A log grapple hangs from a crane's boom on a pin between two cheeks. Design the cheek; both are the same. Datum: the pin's axis, x toward the boom, y up.

- Pin: 30 mm, held by an M10 screw 41 mm from its axis, at (14, 38.5).
- The cheeks' inner faces are 96 mm apart. A 94 mm hub turns between them.
- Boom end plate: upright face at x = 135, from y = 201 to 335.
- Hose plate between the cheeks: 10 mm thick, underside at y = 290, from x = 46 to 130.
- Stop bar between the cheeks: 20 mm round, at (54, 20.5).
- Load on each cheek at the pin: 15.5 kN down, with 8 kN toward or away from the boom.
- Outdoors, in rain and mud.
- 1,200 a year.

The pin hangs 135 mm out from the end plate, so the cheek is a bracket loaded in its own plane. A flat plate suits that: 15 mm S355, laser-cut, with the pin's bore reamed in line with its partner after welding, because weld heat moves it.

The front edge is straight and upright where it meets the end plate, up to y = 330. The back edge stands at x = 45, just behind the hose plate, which leaves a 90 mm neck. At the end plate's lower edge that neck bends at (15.5 kN x 90 mm + 8 kN x 201 mm) / (15 x 90² / 6) = 148 MPa, plus 11 MPa of direct pull. S355 carries 160 MPa, so a dearer steel gains nothing. A 100 mm radius leads the neck into the slanting lower part.

Round the pin at least 17 mm of steel remains. The lower edge slopes up toward the boom and still leaves 5 mm under the stop bar.

CAD program (build123d, mm):

```python
"""Fork cheek."""

import math
from build123d import *

LEAD = 0.5  # lead-in of a bored hole
PIN_D = 30
FLAG_REACH = 41
SCREW_D = 10
CHEEK_T = 15
FORK_FRONT, FORK_BACK, FORK_NECK, FORK_TOP = 135, 45, 205, 330
CHEEK_EDGE = [(0, -46, 30), (FORK_FRONT, 70, 60), (FORK_FRONT, FORK_TOP, 3), (FORK_BACK, FORK_TOP, 20), (FORK_BACK, FORK_NECK, 100), (-42, -4, 32)]  # toward the boom, up
BOOM_FLAG = 70


def polar(r, degrees, about=(0, 0)):
    return about[0] + r * math.cos(math.radians(degrees)), about[1] + r * math.sin(math.radians(degrees))


def outline(corners):
    """A face through corners that are rounded, each by its own radius."""
    points, arcs = [Vector(c[:2]) for c in corners], []
    for k, (b, corner) in enumerate(zip(points, corners)):
        back, on = (points[k - 1] - b).normalized(), (points[(k + 1) % len(points)] - b).normalized()
        half, r = math.radians(back.get_angle(on)) / 2, corner[2]
        arcs.append((b + back * (r / math.tan(half)), b + (back + on).normalized() * (r / math.sin(half) - r), b + on * (r / math.tan(half))))
    with BuildSketch() as sketch:
        with BuildLine():
            for before, arc, corner in zip(arcs[-1:] + arcs, arcs, corners):
                Line(before[2], arc[0])
                if corner[2]:
                    ThreePointArc(*arc)
        make_face()
    return facing_up(sketch.sketch)


def facing_up(sketch):
    face = sketch.face()
    return face if face.normal_at().Z > 0 else -face


def chamfered(section):
    """A section's corners as (radius, z), with their chamfers."""
    points, out = [Vector(d / 2, z) for d, z, _ in section], []
    for k, (b, (_, _, c)) in enumerate(zip(points, section)):
        out += [b + (n - b).normalized() * c for n in (points[k - 1], points[(k + 1) % len(points)])] if c else [b]
    return [(p.X, p.Y) for p in out]


def turned(section, outside=(), inside=()):
    """The half section of a round piece, with its grooves, ready to revolve about z."""
    with BuildSketch(Plane.XZ) as sketch:
        Polygon(*chamfered(section), align=None)
        for grooves, side in ((outside, Align.MIN), (inside, Align.MAX)):
            for d, z0, z1 in grooves:
                with Locations((d / 2, z0)):
                    Rectangle(15, z1 - z0, align=(side, Align.MIN), mode=Mode.SUBTRACT)
    return sketch.sketch


def round_piece(section, outside=(), inside=()):
    with BuildPart() as piece:
        revolve(turned(section, outside, inside), Axis.Z)
    return piece.part


def bored(x, y, d, t):
    """The room of a bore through a plate, with a lead-in on both faces."""
    return Pos(x, y) * round_piece([(0, 0, 0), (d + 2 * LEAD, 0, 0), (d, LEAD, 0), (d, t - LEAD, 0), (d + 2 * LEAD, t, 0), (0, t, 0)])


def plate(face, t, bores=(), holes=()):
    """A laser-cut plate with bored holes and plain or tapped ones, each (x, y, diameter)."""
    with BuildPart() as piece:
        extrude(face, t, dir=(0, 0, 1))
        for x, y, d in bores:
            add(bored(x, y, d, t), mode=Mode.SUBTRACT)
        for x, y, d in holes:
            with Locations((x, y, t)):
                Hole(d / 2)
    return piece.part


def flag_screw(pin, degrees):
    return (*polar(FLAG_REACH, degrees, pin), SCREW_D)


PIVOT_BORE = (0, 0, PIN_D)
CHEEK_HOLES = [PIVOT_BORE], [flag_screw((0, 0), BOOM_FLAG)]

result = plate(outline(CHEEK_EDGE), CHEEK_T, *CHEEK_HOLES)
```
